- Closes the back of a serving robot's base and carries its rear fittings.
- Datum: floor, middle of the robot; x forward.
- Four brackets with M4 nuts: faces at x = -228, y = ±48, z = 57 and 168.5.
- Dock contacts: 16 wide at y = ±20, faces at x = -241, on towers 17 wide between z = 39.5 and 73.4.
- Switch and charge socket: 16 mm panel fittings at y = -24 and 24, z = 155. Speakers: 50 mm, at y = ±100, z = 140.
- A warm circuit board stands at z = 115 and needs air from below it.
- Rear caster wheels sweep circles of 63 mm radius about (-172, ±120).
- Neighbours: chassis bottom plate between z = 30 and 39.5, back to x = -236, top cover from z = 182, side shells outside y = ±222, floor clearance 25.
- Knocks, splashes, mopping. 3,000 a year.

Grilles, vents, sunk screws and two panel holes in one skin call for a moulding. PC-ABS 3 mm thick takes knocks. Every feature faces rearward, so the tool needs no slides.

The outer face stands at x = -240. That puts the inside at -237, clear of the casters' sweep at -235, and leaves the dock contacts 1 mm proud. The corners are cut back at 45 degrees to meet the sides. Flanges 10 mm wide stiffen top and bottom, and the lower one is notched for the casters.

Air enters by three louvres, all below the board. Each is a 72 x 6 mm slot with a scoop behind it that opens only upward: falling water meets the scoop and runs out again. The scoops alone would not stop level and rising splashes, as from a mop: the scoop's back ends 0.6 mm below the slot's top, and water thrown up at as much as 60 degrees passes over it toward the board. So a hood is bonded inside over all three scoops: 90 mm wide, its back at x = -224, closed at the ends and at the top at z = 116, and open only below, at z = 78. Splashes stop against it and drip from its mouth, 37 mm below the board, among the dock contacts, which are open to splashes anyway. Round the scoops it leaves air a way of 440 square mm, about as much as one slot has. The hood is a PC-ABS moulding of its own, 2 mm thick, so the cover's tool still needs no slides.

The screws sit in wells that reach in to the brackets, so their heads lie below the surface. Each speaker has 37 holes of 3.5 mm.

The part in CadQuery (millimetres):

```python
"""Rear cover."""

import math
import cadquery as cq

SIDES = (-1, 1)  # right, left
WALL = 3  # moulded covers
THIN = 1.9
CLEAR = {3: 3.4, 4: 4.5, 5: 5.5, 6: 6.6, 8: 9}
SLOT_Z1 = 182
REAR_X, REAR_END_X, REAR_SEAT_X = -240, -150, -228
VENT_Z, VENT_HALF, VENT_H, VENT_GAP = (88, 100, 112), 36, 6, 4  # lips of the louvres, all below the power board
HOOD_HALF, HOOD_Z0, HOOD_Z1, HOOD_BACK_X, HOOD_WALL = 45, 78, 116, -224, 2  # over all three scoops
PLATE_Z, PLATE_T, UPPER_Z = 30, 9.53, 186
PLATE_TOP = PLATE_Z + PLATE_T
BRACKET_HOLE = 17.5
REAR_SCREW_Y = 48
SPEAKERS, SWITCH_AT, SOCKET_AT = [(s * 100, 140) for s in SIDES], (-24, 155), (24, 155)  # (y, z) in the rear wall
DOCK_Y = 20
DOCK_W = 16
DOCK_HIGH = 32
DOCK_TOP = PLATE_TOP + DOCK_HIGH
PANEL_D = 16
CASTER_X = 172
CASTER_Y = 120
CASTER_WAY = 136
CASTERS = [(a * CASTER_X, s * CASTER_Y) for a in (1, -1) for s in SIDES]


def prism(x, half, z0, z1, depth, draft):
    """A block from -half to half in y, drawn depth along x; it narrows by draft degrees."""
    width, height = 2 * half, z1 - z0
    narrower = 2 * depth * math.tan(math.radians(draft))
    return (
        cq.Workplane("YZ", origin=(x, 0, (z0 + z1) / 2))
        .rect(width, height)
        .workplane(offset=depth)
        .rect(width - narrower, height - narrower)
        .loft(ruled=True)
    )


REAR_PLAN = [
    (REAR_END_X + 20, 221.8), (-170, 221.2), (REAR_X, 150),
    (REAR_X, -150), (-170, -221.2), (REAR_END_X + 20, -221.8),
]
REAR_SCREWS = [(s * REAR_SCREW_Y, z) for z in (PLATE_TOP + BRACKET_HOLE, UPPER_Z - BRACKET_HOLE) for s in SIDES]


def rear_block(inset=0):
    """The plan of the cover, moved in by inset and drawn upright."""
    outline = cq.Workplane("XY", origin=(0, 0, 20)).polyline(REAR_PLAN).close()
    if inset:
        outline = outline.offset2D(-inset)
    return (
        outline.extrude(170)
        .edges("|Z").filter(lambda e: -200 < e.Center().x < -150).fillet(12 - inset)
        .edges("|Z and <X").fillet(50 - inset)
    )


def rear_body(w=0):
    taper = [
        (REAR_X - 10, 26.6 + w), (-120, 25 + w),
        (-120, SLOT_Z1 - w), (REAR_X - 10, SLOT_Z1 - 1.6 - w),
    ]
    return rear_block(w).intersect(cq.Workplane("XZ").polyline(taper).close().extrude(250, both=True))


def rear_wells(w=0):
    r, length = (9 + 1.6 * w) / 2, 13
    end_r = r + length * math.tan(math.radians(2))
    return cq.Workplane().newObject([
        cq.Solid.makeCone(r, end_r, length, cq.Vector(REAR_SEAT_X - WALL + w, y, z), cq.Vector(-1, 0, 0))
        for y, z in REAR_SCREWS
    ])


def rear_notches():
    """The rear casters swing through the lower flange."""
    return cq.Workplane("XY", origin=(0, 0, 20)).pushPoints(CASTERS[2:]).circle((CASTER_WAY - 8) / 2).extrude(15)


def louvres(w=0):
    """Scoops behind the wall that open only upward, and drain outward."""
    return cq.Workplane().newObject([
        prism(REAR_X + w / 2, VENT_HALF + w, z - VENT_H - w, z - w / 6, WALL + VENT_GAP + w / 3, 3).val()
        for z in VENT_Z
    ])


def vent_hood():
    """Stops splashes that pass over the scoops, and opens only downward. Moulded apart and bonded in; drawn as one with the wall."""
    start, depth = REAR_X + WALL / 2, HOOD_BACK_X - REAR_X - WALL / 2
    room = prism(start, HOOD_HALF - HOOD_WALL, HOOD_Z0 - 5, HOOD_Z1 - HOOD_WALL, depth - HOOD_WALL, 1)
    return prism(start, HOOD_HALF, HOOD_Z0, HOOD_Z1, depth, 1).cut(room)


inside = rear_body(WALL).union(rear_block(10)).cut(rear_wells(WALL))
beyond_end = cq.Workplane("YZ", origin=(REAR_END_X, 0, 100)).rect(500, 300).extrude(50)

cover = (
    rear_body()
    .cut(inside)
    .cut(rear_wells())
    .cut(rear_notches())
    .union(louvres(WALL))
    .cut(louvres())
    .union(vent_hood())
    .cut(beyond_end)
)

grille = [
    (y + 6.5 * k * math.cos(math.pi * j / (3 * k)), z + 6.5 * k * math.sin(math.pi * j / (3 * k)))
    for y, z in SPEAKERS
    for k in (1, 2, 3)
    for j in range(6 * k)
]
rear_wall = cq.Workplane("YZ", origin=(REAR_X, 0, 0))
holes = (
    rear_wall
    .pushPoints(REAR_SCREWS).circle(CLEAR[4] / 2)
    .pushPoints([SWITCH_AT, SOCKET_AT]).circle(PANEL_D / 2 + 0.1)  # 16 mm panel switch, GX16 socket
    .pushPoints(SPEAKERS + grille).circle(1.75)
    .extrude(REAR_SEAT_X - REAR_X)
)
dock_slots = (
    cq.Workplane("YZ", origin=(REAR_X, 0, 0))
    .pushPoints([(s * DOCK_Y, (PLATE_TOP + DOCK_TOP + THIN) / 2) for s in SIDES])
    .rect(DOCK_W + 2.5, DOCK_HIGH + THIN + 2)
    .extrude(REAR_SEAT_X - REAR_X)
    .edges("|X").fillet(1)
)

result = cover.cut(holes).cut(dock_slots)
```
